Between the poles of a motor's outer stator lie winding slots that need insulating from the copper, on a stack 55 mm high. Each slot runs from radius 59.8 to 70.5 mm, widens outward from 9.9 to 13.7 mm, has 0.25 mm corner radii, and opens towards the rotor through a 4.55 mm mouth, through which 0.71 mm wire is wound in place. The drive works at 200 V AC, at least 2 mm of surface must lie between any turn and the iron at the ends, and the winding may reach 110 °C. At 18 slots a motor, 18,000 are used a year.

A single film round the floor, both flanks and the backs of the pole shoes leaves no joint where a turn could find iron. It is a 0.25 mm polyester fleece and film laminate, class F, die cut flat and folded hot, and it takes little room from the copper.

The liner is 60 mm long and stands 2.5 mm out at each end of the stack, which gives the surface distance asked for with some to spare. Its bends have a 0.65 mm outside radius, larger than the slot's corners, so the film does not crease into them.

At the mouth the two lips stop 2.4 mm apart. Each reaches about 1.1 mm past the iron, so wire entering the slot rubs on film and not on a sheet edge. The opening is still more than three wire diameters wide.

The part in FreeCAD (millimetres):

```python
"""Outer slot liner."""

from math import cos, radians, tan

import FreeCAD as App
import Part
from FreeCAD import Vector

POLES = 18
SHEET = 0.5
SHEETS = 110
STACK = SHEETS * SHEET
OUTER = dict(shoe=59.8, floor=70.5, pole=11, lips=2.4)  # radii and widths
LINER_T, LINER_BEND, LINER_OUT = 0.25, 0.4, 2.5
POLE_PITCH = 360 / POLES


def slot_half_width(stator, x, lining=0):
    """Half the width of a winding slot at x along its middle line."""
    half = radians(POLE_PITCH / 2)
    return x * tan(half) - (stator["pole"] / 2 + lining) / cos(half)


def slot_room(stator, radius, length, lining=0):
    """The room between two poles, about +x, from the slot's floor to the pole shoes."""
    near, far = sorted((stator["floor"], stator["shoe"]))
    ends = [(x, slot_half_width(stator, x, lining)) for x in (near + lining, far - lining)]
    points = [Vector(x, -y, 0) for x, y in ends] + [Vector(x, y, 0) for x, y in ends[::-1]]
    room = Part.Face(Part.makePolygon(points + points[:1])).extrude(Vector(0, 0, length))
    corners = [e for e in room.Edges if abs(e.CenterOfMass.z - length / 2) < 1e-6]
    return room.makeFillet(radius, corners)


LINER_L = STACK + 2 * LINER_OUT
stator = OUTER

liner = slot_room(stator, LINER_BEND + LINER_T, LINER_L)
liner = liner.cut(slot_room(stator, LINER_BEND, LINER_L, LINER_T))
mouth = Part.makeBox(4 * LINER_T, stator["lips"], LINER_L,
                     Vector(stator["shoe"] - 2 * LINER_T, -stator["lips"] / 2, 0))
liner = liner.cut(mouth)

result = liner
Part.show(result)
```
